This container holds the milk for a coffee machine, slides onto it from the front and is kept in the fridge between uses. Datum: the lid's centre axis at the ledge it stands on; mm.

- Lid's lower edge at height 151.5: 68.8 wide, from 41.4 in front to 35.4 behind, corners 14.4, but 34.4 at the back left, seen from the front. Its skirt reaches 10 down inside.
- Two seal lips on the skirt stand 1.7 inside that outline and must press lightly on the wall.
- A suction pipe ends at height 5, and needs about 2 below it.
- Ledge: two rails 2 wide and 1.2 high, 14.5 either side of the axis, from 22 in front to 24 behind. Between them, 15 behind the axis, a sprung ridge 1 high, 8 wide and 3.8 long must hold it.
- 0.45 L at a visible mark, clear of the skirt.
- Must survive washing and an occasional drop; food contact; 200,000 a year.

The milk level has to show and the jug may be dropped, so I mould it in frosted, translucent copolyester, which is tougher than styrene plastics.

The outside follows the lid's outline and narrows downwards by 0.6° a side, so that the deep core comes out. The wall is 2 mm, which bends the seal lips by 0.3 mm. A 3 mm floor leaves 2 mm under the suction pipe.

Inside, the section averages 42 cm². With the mark 126 mm above the floor that is 0.53 L, and the milk stays 12 mm below the lid's skirt. The mark is two short bars on the front, 6 mm wide, 0.8 mm high and 20 mm apart between centres. They are polished into the cavity's frosted face, so that they show clear and flush. Bars sunk by only 0.2 mm would be an undercut: at 0.6° the steel that forms them would scrape the 19 mm of wall below as the jug leaves the cavity.

Two grooves under the floor, 2.8 mm wide and 1.4 mm deep, run out at the back, so the jug slides onto the rails from the front. A cross groove takes the sprung ridge. The floor is still 1.6 mm thick above the rail grooves.

CAD program (FreeCAD, mm):

```python
"""Jug. The origin is on the lid's centre axis, 21.5 mm below the ledge; the front faces -y."""

from math import radians, tan
import FreeCAD as App
import Part
from FreeCAD import Vector

DRAFT = 0.6  # degrees by which the walls lean
LEAN = tan(radians(DRAFT))
THIN = 2
LEDGE_Y = (-27, 30)
GUIDE_X = 14.5
GUIDE_H = 1.2
NOSE = 1
TONGUE_W = 8
JUG_HALF, JUG_FRONT, JUG_BACK, JUG_CORNER = 35, -42, 36, 15
JUG_Z = 21.5
LID_Z = 173
LID_TOP = 229.5


def nose(play=0):
    """The ridge on a catch's tongue or, with play, the groove for it."""
    foot, crest, half = 1.9 + play, 0.4 + play, TONGUE_W / 2 + 3 * play
    points = [(-foot, 0), (-foot, -1), (foot, -1), (foot, 0), (crest, NOSE), (-crest, NOSE)]
    outline = Part.makePolygon([Vector(-half, y, z) for y, z in points + points[:1]])
    return Part.Face(outline).extrude(Vector(2 * half, 0, 0))


def rounded_wire(x0, x1, y0, y1, z, radii):
    """A rectangle with rounded corners; the radii run anticlockwise from (x0, y0)."""
    a, b, c, d = radii
    corners = [
        (x0 + a, y0 + a, a, 180),
        (x1 - b, y0 + b, b, 270),
        (x1 - c, y1 - c, c, 0),
        (x0 + d, y1 - d, d, 90),
    ]
    arcs = [
        Part.makeCircle(r, Vector(x, y, z), Vector(0, 0, 1), start, start + 90)
        for x, y, r, start in corners
    ]
    edges = []
    for arc, following in zip(arcs, arcs[1:] + arcs[:1]):
        side = Part.makeLine(
            arc.valueAt(arc.LastParameter), following.valueAt(following.FirstParameter)
        )
        edges += [arc, side]
    return Part.Wire(edges)


def jug_plan(z, inset=0):
    e = (LID_TOP - z) * LEAN + inset
    x, r = JUG_HALF - e, JUG_CORNER - e
    front, back = JUG_FRONT + e, JUG_BACK - e
    return rounded_wire(-x, x, front, back, z, (r, r, r, x))


def jug_body(bottom, inset=0):
    """The jug's plan at the lid, drawn down to the bottom and narrowing on the way."""
    return Part.makeLoft([jug_plan(bottom, inset), jug_plan(LID_Z, inset)], True, True)


def fillet_bottom(body, radius):
    bottom = min(body.Faces, key=lambda face: face.CenterOfMass.z)
    return body.makeFillet(radius, bottom.Edges)


room = fillet_bottom(jug_body(JUG_Z + 3, THIN), 2)
jug = fillet_bottom(jug_body(JUG_Z), 3).cut(room)

# The fill mark has no depth: two bars, 6 wide and 0.8 high, centred on x = -10 and 10
# at z = 150.5, are polished into the frosted face of the cavity's front.

jug = jug.cut(nose(0.1).translated(Vector(0, 15, JUG_Z)))

# grooves for the ledge's rails
groove_y0, groove_y1 = LEDGE_Y[0] + 4.5, JUG_BACK + 2
for x in (-GUIDE_X, GUIDE_X):
    plans = []
    for h in (0, GUIDE_H + 0.2):
        e = h * LEAN
        plans.append(
            rounded_wire(
                x - 1.4 + e, x + 1.4 - e, groove_y0 + e, groove_y1 - e, JUG_Z + h, [1.3 - e] * 4
            )
        )
    groove = Part.makeLoft(plans, True, True)
    jug = jug.cut(groove)

result = jug
Part.show(result)
```
